Outer cover of an oil bottle's head. Datum: bottle axis, z = 0 at its foot, +y front; mm.
- Stands flush on a collar 70 across.
- Deck ring inside: radius 32.1, 4.5 high; barbs 0.5 proud at z 2, on both sides. It has 1.7 wide gaps at -45, 45, 58, 71, 109, 122, 135 and 225° from +x, and is open from y 0.9 to 8.1.
- Users unscrew the head by this cover: 5 N·m.
- Lever at the rear: 21 wide, top at z 18.5.
- Lid: 3 mm pivots at y -16.5, z 58.2, tips at x ±14; its 22.6 wide rear box swings inward and must stop near 50°. Its plate's underside passes z 67.1 on the axis, rising 11° forward.
- Spout cup: 20 across at y 14.5. Nozzle: 10.6 across, front, z 20.
- Lock slider: rear, z 29.5, 20 x 7.4, turning 12° about the axis, held at both ends. Its two legs, 7.6 across and 5.4 high, pass through the wall to a bolt behind it; the bolt's two sprung leaves bear on the wall with bumps of radius 0.9, 34° to each side of its middle.
- 200,000 a year.

It is the piece people see and twist, so I mould it in PP in a polished cavity and hold it without screws. A cone narrowing by 6.7° a side gives ample draft, with an even 2 mm wall.

At each side a ramped ledge snaps 0.4 mm under the deck's barbs and is drawn down onto the collar. Twist goes through 1.3 mm keys in the ring's gaps. Ten bear each way, so 5 N·m puts 16 N on each.

The rear slide forms a lever slot 22.4 wide, a slider recess 27 x 8 and the slot in its floor. That slot leaves about 6.6 mm of travel, and peaked ridges inside, 1 mm high, hold the lock at either end. A front pin forms the 11 mm nozzle port.

The lid's pivots drop into grooves in two 2.7 mm cheeks and click under ledges that overlap them by 0.6. Behind y = -19.5 the roof falls away at 57°; these shoulders stop the open lid.

The model, in FreeCAD:

```python
"""Shell."""

from math import cos, hypot, radians, sin, tan
import FreeCAD as App
import Part
from FreeCAD import Vector

WALL = 2
DRAFT, FINE_DRAFT = 1, 0.6
HEAD_R = 35
RING_R = 32.1
BARB = 0.5
BARB_Z = 2
BARB_W = 40
BARB_RAMP = 30
SHELL_KEY_T, SHELL_KEY_ANGLES = 1.3, (-45, 45, 58, 71, 109, 122, 135, 225)  # eight keys bear each way: 20 N each at 5 Nm
PIN_Y = 4.5
LUG_R = 3.6
SPOUT_Y = 14.5
CUP_R = 10
CUP_Z = 52
BYPASS_R = 8.6
RISER = (0, SPOUT_Y + BYPASS_R)
NOZZLE_Z = 20
HOLDER_FLOOR = 2.4
PORT_D = 11
INSERT_L = 10.8
NOZZLE_Y = RISER[1] + HOLDER_FLOOR
TAPER, SLOT_W, SLOT_H, NOTCH_W, SILL_Z, WELL_ROUND = 6.7, 22.4, 19.7, 23.8, 35.6, 0.4
SHOULDER_Y, SHOULDER_SLOPE, RIDGE_Y, RIDGE_R, FRONT_SLOPE = -19.5, 57, -1, 10, 28
WELL_Y, CHEEK_Z, CHEEK_T = -8, 54.5, 3
TOP_Z, TOP_SLOPE, LID_T, LID_GAP = 69, 11, 1.9, 0.6
PIVOT_Y = -16.5
PIVOT_Z = 58.2
PIVOT_D = 3
PIVOT_X = 14
CRADLE_X = 13.4
PIVOT_PLAY = 0.15
SLIDER_Z, RECESS_L, RECESS_H, RECESS_DEPTH = 29.5, 27, 8, 0.6
SLIDER_TURN = 12
GUIDE_W = 7.6
GUIDE_H = 5.4
DETENT_ANGLE, DETENT_BROW, DETENT_H, DETENT_RAMP = 34, 0.75, 1, 38  # the slider leaves either end at about 3.5 N
BUMP_R = 0.9


def slope(angle):
    return tan(radians(angle))


def head_r(z):
    """Outer radius of shell and lid."""
    return HEAD_R - z * slope(TAPER)


def polygon(points):
    """A flat face with straight edges."""
    return Part.Face(Part.makePolygon([*points, points[0]]))


def turned(*outline):
    """An outline of (radius, z), revolved about z."""
    return polygon([Vector(0, r, z) for r, z in outline]).revolve(Vector(0, 0, 0), Vector(0, 0, 1), 360)


def peg(d, z0, z1, draft=DRAFT):
    """A drafted round that is d across at z0 and narrows toward z1."""
    return Part.makeCone(d / 2, d / 2 - abs(z1 - z0) * slope(draft), z1 - z0, Vector(0, 0, z0))


def flared(width, length, height, draft=DRAFT):
    """A block on the XY plane that widens toward its top."""
    growth = 2 * height * slope(draft)

    def rectangle(w, l, z):
        corners = [(-w / 2, -l / 2), (w / 2, -l / 2), (w / 2, l / 2), (-w / 2, l / 2), (-w / 2, -l / 2)]
        return Part.makePolygon([Vector(x, y, z) for x, y in corners])

    return Part.makeLoft(
        [rectangle(width, length, 0), rectangle(width + growth, length + growth, height)], True, True
    )


def head_cone(inset=0, z0=0, z1=85):
    return Part.makeCone(head_r(z0) - inset, head_r(z1) - inset, z1 - z0, Vector(0, 0, z0))


def under_roof(inset):
    """All below the shell's roof: steep shoulders behind, a ridge, and a slope to the front."""
    def roof(y):
        return y, TOP_Z - LID_T - LID_GAP / cos(radians(TOP_SLOPE)) + y * slope(TOP_SLOPE)
    ridge, corner = roof(RIDGE_Y), roof(SHOULDER_Y)
    side = polygon([Vector(-60, y, z) for y, z in [
        (-60, -20),
        (60, -20),
        (60, ridge[1] - (60 - RIDGE_Y) * slope(FRONT_SLOPE)),
        ridge,
        corner,
        (-60, corner[1] - (SHOULDER_Y + 60) * slope(SHOULDER_SLOPE)),
    ]])
    if inset:
        side = side.makeOffset2D(-inset, 2).Faces[0]
    block = side.extrude(Vector(120, 0, 0))
    top = max(block.Edges, key=lambda e: e.BoundBox.ZMin)
    return block.makeFillet(RIDGE_R - inset, [top])


def well():
    """The opening in which the lid's skirt swings."""
    block = flared(NOTCH_W, 40, 45).translated(Vector(0, WELL_Y - 20, SILL_Z))
    edges = [e for e in block.Edges if e.BoundBox.ZMax < SILL_Z + 0.1 and e.BoundBox.YLength > 1]
    return block.makeFillet(1, edges)


def on_wall(z):
    """A frame on the back of the shell at height z: x sideways, y into the head, z up the wall."""
    return App.Placement(Vector(0, -head_r(z), z), App.Rotation(Vector(1, 0, 0), -TAPER))


def windows():
    """Lever slot, slider recess and the slot in its floor."""
    half_turn = radians(SLIDER_TURN / 2)
    slide = GUIDE_W * cos(half_turn) + 2 * (head_r(SLIDER_Z - GUIDE_H / 2) - RECESS_DEPTH) * sin(half_turn)
    r = RECESS_H / 2
    x = RECESS_L / 2 - r
    outline = Part.Wire([
        Part.LineSegment(Vector(-x, 0, -r), Vector(x, 0, -r)).toShape(),
        Part.Arc(Vector(x, 0, -r), Vector(x + r, 0, 0), Vector(x, 0, r)).toShape(),
        Part.LineSegment(Vector(x, 0, r), Vector(-x, 0, r)).toShape(),
        Part.Arc(Vector(-x, 0, r), Vector(-x - r, 0, 0), Vector(-x, 0, -r)).toShape(),
    ])
    recess = (
        Part.Face(outline)
        .extrude(Vector(0, -2 * HEAD_R, 0))
        .translated(Vector(0, 0, SLIDER_Z))
        .cut(head_cone(RECESS_DEPTH))
    )
    depth = 2 * HEAD_R - 25
    lever_slot = Part.makeBox(SLOT_W, depth, SLOT_H + 2, Vector(-SLOT_W / 2, -25 - depth, -2))
    lever_slot = lever_slot.makeFillet(0.8, [e for e in lever_slot.Edges if e.BoundBox.YLength > 1])
    slider_h = GUIDE_H + 0.5
    slider_slot = Part.makeBox(
        slide, depth, slider_h, Vector(-slide / 2, -25 - depth, SLIDER_Z - 0.15 - slider_h / 2)
    )
    return recess.fuse(slider_slot).fuse(lever_slot)


def cradles():
    """Two grooves with a lead-in, which end in the seats of the lid's pivots."""
    r = PIVOT_D / 2 + PIVOT_PLAY
    seat = Part.Arc(Vector(0, -r, 0), Vector(0, 0, -r), Vector(0, r, 0)).toShape()
    lead_in = Part.makePolygon([
        Vector(0, r, 0),
        Vector(0, r + 0.3, 10),
        Vector(0, -r - 0.3, 10),
        Vector(0, -r, 0),
    ])
    groove = (
        Part.Face(Part.Wire([seat, *lead_in.Edges]))
        .extrude(Vector(40, 0, 0))
        .translated(Vector(-20, PIVOT_Y, PIVOT_Z))
    )
    outline = [(-CRADLE_X, -2), (CRADLE_X, -2), (CRADLE_X, 2.2), (PIVOT_X + 1, 10), (-PIVOT_X - 1, 10), (-CRADLE_X, 2.2)]
    span = polygon([Vector(x, 0, PIVOT_Z + z) for x, z in outline]).extrude(Vector(0, -HEAD_R, 0))
    return groove.common(span)


def spout_hole():
    return peg(2 * CUP_R + 0.3, CUP_Z - 3, TOP_Z, -DRAFT).translated(Vector(0, SPOUT_Y, 0))


def on_rim(edge):
    """Whether an edge lies where the well breaks through the outside of the shell."""
    p = edge.valueAt(edge.getParameterByLength(edge.Length / 2))
    return abs(p.x) < NOTCH_W / 2 + 0.5 and p.y < 0 and hypot(p.x, p.y) > head_r(p.z) - 0.1


shell = head_cone().common(under_roof(0))
shell = shell.makeFillet(
    0.6, [e for e in shell.Edges if e.BoundBox.ZMin > SILL_Z and not isinstance(e.Curve, Part.Line)]
)

# the room inside, less what stands in it
room = head_cone(WALL)

# a ramped ledge at each side, drawn down by the deck's barbs
ledge = turned(
    (HEAD_R, 0),
    (RING_R + 0.5, 0),
    (RING_R + 0.1, 0.6),
    (RING_R + 0.1, BARB_Z - (BARB - 0.1) * slope(BARB_RAMP)),
    (RING_R + BARB + 1, BARB_Z + slope(BARB_RAMP)),
).common(Part.makeBox(2 * HEAD_R, BARB_W, 20, Vector(-HEAD_R, -BARB_W / 2, -10)))
room = room.cut(ledge).common(under_roof(WALL))

# cheeks for the lid's pivots
room = room.cut(flared(NOTCH_W + 2 * CHEEK_T, 25, 20).translated(Vector(0, PIVOT_Y + 4.5 - 12.5, CHEEK_Z)))

# keys stand in the gaps of the deck's ring, so that the head can be unscrewed by its shell
key = flared(2 * (HEAD_R - RING_R + WALL + 0.5), SHELL_KEY_T, 35, FINE_DRAFT)
key_y = (2 * LUG_R - SHELL_KEY_T - 0.4) / 2
for x in (-HEAD_R, HEAD_R):
    for y in (PIN_Y - key_y, PIN_Y + key_y):
        room = room.cut(key.translated(Vector(x, y, 0)))
key = flared(2 * (HEAD_R - RING_R + WALL), SHELL_KEY_T, 35, FINE_DRAFT).translated(Vector(HEAD_R, 0, 0))
for angle in SHELL_KEY_ANGLES:
    room = room.cut(key.rotated(Vector(0, 0, 0), Vector(0, 0, 1), angle))

# peaked detent ridges: the bolt's leaves rest at one steep flank or the other
half = (head_r(SLIDER_Z) - WALL) * radians(SLIDER_TURN / 2) - BUMP_R / 2
flank = [(half + 1 / slope(DETENT_RAMP), -1), (half - DETENT_BROW / slope(DETENT_RAMP), DETENT_BROW)]
outline = [*flank, (0, DETENT_H), *((-x, y) for x, y in flank[::-1])]
for side in (-1, 1):
    turn = App.Placement(Vector(0, 0, 0), App.Rotation(Vector(0, 0, 1), side * DETENT_ANGLE))
    ridge = polygon([Vector(x, y, 0) for x, y in outline]).extrude(Vector(0, 0, 45))
    ridge.Placement = turn * on_wall(SLIDER_Z) * App.Placement(Vector(0, WALL, -5), App.Rotation())
    room = room.cut(ridge)

shell = shell.cut(room)
shell = shell.cut(well())
shell = shell.makeFillet(WELL_ROUND, [e for e in shell.Edges if on_rim(e)])
shell = shell.cut(windows())

# the lid's pivots click under a ledge at each side
shell = shell.cut(cradles())
pocket_w = PIVOT_D + 0.6
for x in (-CRADLE_X - 3, CRADLE_X):
    shell = shell.cut(
        Part.makeBox(3, pocket_w, 8, Vector(x, PIVOT_Y - pocket_w / 2, PIVOT_Z + PIVOT_D / 2 + PIVOT_PLAY - 8))
    )

# holes for spout and nozzle
shell = shell.cut(spout_hole())
shell = shell.cut(Part.makeCylinder(PORT_D / 2, INSERT_L, Vector(0, NOZZLE_Y, NOZZLE_Z), Vector(0, 1, 0)))

result = shell
Part.show(result)
```
